The shore station needs to see swimmers behind the boat, so a camera goes on the stern frame.

- The frame's leg is a polished 316 tube, 42 mm across, that leans aft by 21 degrees. The camera faces square to the leg, so it looks aft and down.
- The camera weighs 0.9 kg. Its foot is 96 mm across and its dome 104 mm. It has two M6 threads 60 mm apart in the foot, and the cable leaves between them.
- Keep at least 30 mm between dome and tube, for cleaning.
- Slams reach about ten times gravity, or 88 N on the camera.
- Ropes get thrown about here, so no corners to snag.
- Salt water; 30 a year.

Since the camera faces square to the leg, a flat plate laid against the tube's aft side already points it the right way, and nothing needs bending. It is 4 mm 316, laser-cut, welded to the leg and polished with the frame.

The camera's centre sits 115 mm from the tube's centreline, which leaves 42 mm between dome and tube. The outer end is a 48 mm radius, the same as the camera's foot, and straight edges run from it to a foot 80 mm long on the leg. All corners are round.

The plate reaches 10 mm past the line where it touches the tube, so a weld can be laid on both sides. A slam of 88 N at 115 mm is 10 N·m. On a section 80 mm wide and 4 mm thick that gives 47 MPa.

Two 6.6 mm holes take the screws from behind, and a 20 mm hole between them passes the cable.

The part in CadQuery (millimetres):

```python
"""Camera bracket."""

import math
import cadquery as cq

THIN = 4
UNIT_PITCH = 60
CABLE_HOLE = 20


def sin(a):
    return math.sin(math.radians(a))


def cos(a):
    return math.cos(math.radians(a))


def pair(x, y, pitch=UNIT_PITCH):
    return [(x - pitch / 2, y), (x + pitch / 2, y)]


def round_hull(circles):
    """The outline stretched round circles (x, y, r), given counterclockwise."""
    touch = []
    for (x0, y0, r0), (x1, y1, r1) in zip(circles, circles[1:] + circles[:1]):
        touch.append(math.degrees(math.atan2(y1 - y0, x1 - x0) - math.acos((r0 - r1) / math.hypot(x1 - x0, y1 - y0))))
    outline = cq.Workplane("XY")
    for k, (x, y, r) in enumerate(circles):
        a0, turn = touch[k - 1], (touch[k] - touch[k - 1]) % 360
        start, middle, end = [(x + r * cos(a0 + f * turn), y + r * sin(a0 + f * turn)) for f in (0, 0.5, 1)]
        outline = outline.lineTo(*start) if k else outline.moveTo(*start)
        outline = outline.threePointArc(middle, end)
    return outline.close()


CAMERA_OUT = 115

# The two screw holes and the cable hole of the camera lie inside the outline.
result = (
    round_hull([(0, -30, 10), (CAMERA_OUT, 0, 48), (0, 30, 10)])
    .pushPoints(pair(CAMERA_OUT, 0))
    .circle(6.6 / 2)
    .pushPoints([(CAMERA_OUT, 0)])
    .circle(CABLE_HOLE / 2)
    .extrude(THIN)
)
```
